Background: this pinion drives the output of a small servo and takes the highest tooth load in it. Datum: the underside of the wheel it carries; mm.

Requirements:
- Turn freely on a fixed 1.0 pin, in grease.
- Stand on the gear below at z 0, under a ceiling at z 4.00, with 0.05 of end play.
- Carry a wheel 1.25 thick. Its hole has eight slots 0.62 wide, 2.50 across the slots and 2.15 between them.
- Receive 170 N mm from that wheel at stall.
- Drive an output wheel at 4.5 centres, z 1.35 to 3.90: 22 teeth, module 0.3, 25°, shift -0.5, tip 6.92, thinned 0.04. Ratio 22:8.
- Survive short stalls of 140 N on the flanks.
- Supply: 5,000 a year.

With 140 N on the flanks, both tooth and wall matter. Eight teeth shifted by +0.5 escape undercutting and have a 1.95 root. Round a 1.01 bore that leaves a wall of 0.47. The tip is 3.21, which leaves it only about 0.07 wide, so nearly all the backlash is left to the output wheel.

It is stainless 420, turned, reamed, hobbed along its whole length and hardened to 52 HRC. The lower 1.25 mm of the teeth is turned down to 2.51 and pressed 0.01 tight into the slotted wheel, up to the shoulder of the full teeth. Eight keys sharing 170 N mm bear roughly 85 MPa.

The total length of 3.95 gives the end play, so the ends are ground. The full teeth begin 0.1 below the output wheel and end 0.05 above it, covering its whole face.

The model, in build123d:

```python
"""Fourth pinion."""

import math
from collections import namedtuple
from build123d import *

MOTOR_LIP = 1
MODULE, PRESSURE_ANGLE, DEDENDUM, HOB_ROUND = 0.3, 25, 1.25, 0.25  # the last two in modules
Teeth = namedtuple("Teeth", "count shift tip_d thinned")  # the two gears of a mesh are thinned by its backlash
SMALL_PINION = Teeth(7, 0.55, 2.9, 0.01)
FOURTH_PINION = Teeth(8, 0.5, 3.21, 0.008)
THIN_FACE, FOURTH_FACE, OUTPUT_FACE, GAP, END_PLAY, CAN_GAP = 0.45, 1.25, 2.55, 0.1, 0.05, 0.15
MESH_1 = CAN_GAP - MOTOR_LIP
MESH_2 = MESH_1 + THIN_FACE + GAP
MESH_3 = MESH_2 + THIN_FACE + GAP
MESH_4 = MESH_3 + THIN_FACE + GAP
MESH_5 = MESH_4 + FOURTH_FACE + GAP
FLOOR_A, FLOOR_B = -MOTOR_LIP - GAP, MESH_2 - GAP
CEILING_A = MESH_5 + END_PLAY
CEILING_B = MESH_5 + OUTPUT_FACE + GAP
PIN_A_D = 0.8
PIN_B_D = 1
PRESS = 0.01
RUNNING = 0.01
HUB_D, EDGE_BREAK = 1.5, 0.05
Seat = namedtuple("Seat", "count d hole_d")
SMALL_SEAT = Seat(SMALL_PINION.count, 2.2, 1.85)
FOURTH_SEAT = Seat(FOURTH_PINION.count, 2.5, 2.15)
Pinion = namedtuple("Pinion", "teeth seat pin_d hub face height")  # hub: under the wheel; face: the wheel's; height: over the wheel's underside
PINIONS = {
    "first": Pinion(SMALL_PINION, SMALL_SEAT, PIN_A_D, MESH_1 - FLOOR_A, THIN_FACE, MESH_3 - MESH_1),
    "second": Pinion(SMALL_PINION, SMALL_SEAT, PIN_B_D, MESH_2 - FLOOR_B, THIN_FACE, MESH_4 - MESH_2),
    "third": Pinion(SMALL_PINION, SMALL_SEAT, PIN_A_D, 0, THIN_FACE, CEILING_A - END_PLAY - MESH_3),
    "fourth": Pinion(FOURTH_PINION, FOURTH_SEAT, PIN_B_D, 0, FOURTH_FACE, CEILING_B - END_PLAY - MESH_4),
}


def polar(radius, angle):
    return radius * math.cos(angle), radius * math.sin(angle)


def toothed(teeth):
    """The outline of a hobbed gear, with a tooth on +x: involute flanks, and the fillets that the hob's rounded tips leave."""
    slope, rolling, nose = math.radians(PRESSURE_ANGLE), MODULE * teeth.count / 2, HOB_ROUND * MODULE
    base, tip, pitch = rolling * math.cos(slope), teeth.tip_d / 2, 2 * math.pi / teeth.count
    sunk = MODULE * (DEDENDUM - teeth.shift) - nose
    aside = (math.pi * MODULE / 2 + teeth.thinned) / 2 - (DEDENDUM * MODULE - nose) * math.tan(slope) - nose / math.cos(slope)

    def involute(radius):
        lean = math.acos(base / radius)
        thickness = MODULE * (math.pi / 2 + 2 * teeth.shift * math.tan(slope)) - teeth.thinned
        return radius, thickness / (2 * rolling) + math.tan(slope) - slope - math.tan(lean) + lean

    def trochoid(normal):
        depth = sunk + nose * math.sin(normal)
        along = depth / math.tan(normal)
        return math.hypot(rolling - depth, along), pitch / 2 - (aside - sunk / math.tan(normal)) / rolling - math.atan2(along, rolling - depth)

    root = [trochoid(math.pi / 2 + (slope - math.pi / 2) * k / 5) for k in range(6)]
    start = root[-1][0]
    flank = [involute(start + (tip - start) * (k / 5) ** 1.5) for k in range(6)]
    with BuildLine() as tooth:
        for side in (-1, 1):
            for curve in (root[:-1] + flank[:1], flank):
                Spline(*[polar(radius, side * angle) for radius, angle in curve])
        ThreePointArc(polar(tip, -flank[-1][1]), polar(tip, 0), polar(*flank[-1]))
        ThreePointArc(polar(*root[0]), polar(root[0][0], pitch / 2), polar(root[0][0], pitch - root[0][1]))
    with BuildSketch() as outline:
        make_face([edge.rotate(Axis.Z, 360 * k / teeth.count) for k in range(teeth.count) for edge in tooth.edges()])
    return outline.sketch


def facing_down(x, z):
    return Location((x, 0, z), (180, 0, 0))


def pinion_profile(pinion, stock=0):
    """From below: the thrust hub, if it is the lower gear on its pin, the wheel's seat, the teeth. stock: left for grinding."""
    seat, tip, low = pinion.seat.d + PRESS + 2 * stock, pinion.teeth.tip_d, -pinion.hub - stock
    start = 0 if pinion.hub else low
    hub = [(HUB_D, low), (HUB_D, 0)] if pinion.hub else []
    return [*hub, (seat - 2 * EDGE_BREAK, start), (seat, start + EDGE_BREAK), (seat, pinion.face - stock), (tip, pinion.face - stock), (tip, pinion.height + stock)]


pinion = PINIONS["fourth"]

with BuildPart() as part:
    extrude(toothed(pinion.teeth).translate((0, 0, -pinion.hub)), pinion.hub + pinion.height, dir=(0, 0, 1))
    *steps, (tip, shoulder), _ = pinion_profile(pinion)
    with BuildSketch(Plane.XZ):
        Polygon(*[(d / 2, z) for d, z in steps], (tip, shoulder), (tip, -pinion.hub), align=None)
    revolve(axis=Axis.Z, mode=Mode.SUBTRACT)
    with Locations(facing_down(0, -pinion.hub)):
        CounterSinkHole((pinion.pin_d + RUNNING) / 2, pinion.pin_d / 2 + EDGE_BREAK, pinion.hub + pinion.height, 90)

result = part.part
```
